A small air gripper needs a place for its type code, which is added later.
- It goes on a flat, anodised aluminium face, 40 mm wide and 35 mm high, with nothing else on it.
- It must lie flat and stand out by no more than 0.2 mm.
- It meets oil mist, grease and wiping with a rag, at -10 to +80 °C.
- It is put on by hand as the last step of assembly and must stay on for the gripper's life.
- The code needs a field of at least 16 x 7 mm.
- 1,000 a year.

The label has to survive oil and 80 °C on a flat metal face, which suits self-adhesive PET film. Paper would soak up the oil. The film is 0.1 mm thick, half of what is allowed.

At 20 x 10 mm it leaves 1.5 to 2 mm round a 16 x 7 mm field, and there is plenty of bare face round it to place it by hand. The corners are rounded to 1.2 mm, since a sharp corner is the first to lift when a rag catches it. The outline is a single closed cut, so a simple steel-rule die makes it.

CAD program (CadQuery, mm):

```python
"""Label."""

import cadquery as cq

LABEL_W, LABEL_H, LABEL_R, LABEL_T = 20, 10, 1.2, 0.1  # self-adhesive film, left blank

result = (
    cq.Workplane("XY")
    .rect(LABEL_W, LABEL_H)
    .extrude(LABEL_T)
    .edges("|Z")
    .fillet(LABEL_R)
)
```
